Between the elbow and the wrist of a 20 kg palletizing arm runs a straight link. The elbow motor lifts it on every cycle and has little torque to spare, so it should be light.

- The two sockets face each other, 580 mm apart.
- Elbow socket: 97 mm H7, 15 mm deep, 117 mm outside; twelve radial M5 countersunk screws, 8.5 mm inside its face, every 30° from 15°, the first moved on to 19°.
- Wrist socket: 88 mm H7, 12 mm deep, 104 mm outside; eight radial M4 countersunk screws, 7.25 mm inside, every 45° from 22.5°, the first moved on to 26.5°.
- Angles run anticlockwise, looking into each socket, from one common line.
- Power and signal wires run through, loose.
- Peak bending 450 N·m at the elbow, peak twist 130 N·m.
- Both joints keep out dust.
- 150 a year; tooling under €10,000.

A light link that carries bending and twist, with wires inside, is a thin tube. I sand cast it in A356 round a core. The ends are wider than the middle, which drawn tube can't give without welding, and 150 a year don't pay for a die.

The outside narrows from 117 mm at the elbow to about 94 mm and widens to 104 mm at the wrist. The wall is 7 mm at the waist.

Each end has a turned spigot, 0.03 mm under its socket and 0.5 mm short of the bottom, so that the shoulders meet first. Its rim is 9 mm thick at the elbow and 8 mm at the wrist, for the radial threads. A groove for a 2 mm O-ring lies between threads and shoulder and keeps out dust.

The elbow spigot is the most stressed section. With holes or groove taken off, its modulus is about 39 cm³, so 450 N·m gives 12 MPa. At the wrist, 130 N·m loads each M4 with 370 N.

The model, in CadQuery:

```python
"""Forearm."""

import cadquery as cq

COUPLING_FIT = 0.03
FOREARM = 746
O_DEPTH = 1.6
O_WIDTH = 2.7
O_LAND = 1.5
CLOCKING = 4  # one screw stands off its pitch, so that a coupling goes together one way only
COUPLING_F = dict(r=58.5, bore=97, depth=15, band=14, screw=5, count=12, rim=9)
COUPLING_S = dict(r=52, bore=88, depth=12, band=11.5, screw=4, count=8, rim=8)
SMALL = dict(port_x=70)
STEP = 1.5
FORE = dict(port_x=96, ends=(COUPLING_F, COUPLING_S), rows=((52, 145), (47, 375), (48, 495)), wall=7)
FORE["length"] = FOREARM - FORE["port_x"] - SMALL["port_x"]


def band_z(c):
    return c["band"] / 2 + STEP


def spigot_holes(c, z, out):
    """The screw holes of a spigot that points up (out = 1) or down (out = -1) from z."""
    hole = (
        cq.Workplane("YZ", origin=(c["bore"] / 2, 0, z + out * band_z(c)))
        .circle(c["screw"] / 2)
        .extrude(-(c["rim"] + 0.5))
    )
    angles = [360 * (i + 0.5) / c["count"] + CLOCKING * (i == 0) for i in range(c["count"])]
    return [hole.rotate((0, 0, 0), (0, 0, 1), -out * angle) for angle in angles]


def o_groove(c, z, out):
    """The ring that cuts the groove in a spigot that lies on the z axis."""
    r = c["bore"] / 2 - O_DEPTH
    return (
        cq.Workplane("XY", origin=(0, 0, z + out * O_LAND))
        .circle(r + 5)
        .circle(r)
        .extrude(out * O_WIDTH)
    )


def link_body(link):
    """A waisted link with a spigot at each end."""
    (a, b), top = link["ends"], link["length"]
    ra, rb = (a["bore"] - COUPLING_FIT) / 2, (b["bore"] - COUPLING_FIT) / 2
    za, zb = 0.5 - a["depth"], top + b["depth"] - 0.5
    return (
        cq.Workplane("XZ")
        .moveTo(a["r"], 0)
        .spline([*link["rows"], (b["r"], top)], includeCurrent=True)
        .lineTo(rb, top)
        .lineTo(rb, zb - 0.5)
        .lineTo(rb - 0.5, zb)
        .lineTo(0, zb)
        .lineTo(0, za)
        .lineTo(ra - 0.5, za)
        .lineTo(ra, za + 0.5)
        .lineTo(ra, 0)
        .close()
        .revolve(360, (0, 0, 0), (0, 1, 0))
    )


def link_room(link):
    (a, b), top = link["ends"], link["length"]
    ra, rb = a["bore"] / 2 - a["rim"], b["bore"] / 2 - b["rim"]
    rows = [(r - link["wall"], z) for r, z in link["rows"]]
    return (
        cq.Workplane("XZ")
        .moveTo(a["r"] - 2.5 - link["wall"], 30)
        .spline([*rows, (b["r"] - 1.5 - link["wall"], top - 30)], includeCurrent=True)
        .lineTo(rb, top - 5)
        .lineTo(rb, top + b["depth"])
        .lineTo(0, top + b["depth"])
        .lineTo(0, -a["depth"])
        .lineTo(ra, -a["depth"])
        .lineTo(ra, 5)
        .close()
        .revolve(360, (0, 0, 0), (0, 1, 0))
    )


link = FORE

piece = link_body(link).cut(link_room(link))
for c, z, out in zip(link["ends"], (0, link["length"]), (-1, 1)):
    piece = piece.cut(o_groove(c, z, out))
    for hole in spigot_holes(c, z, out):
        piece = piece.cut(hole)

result = piece
```
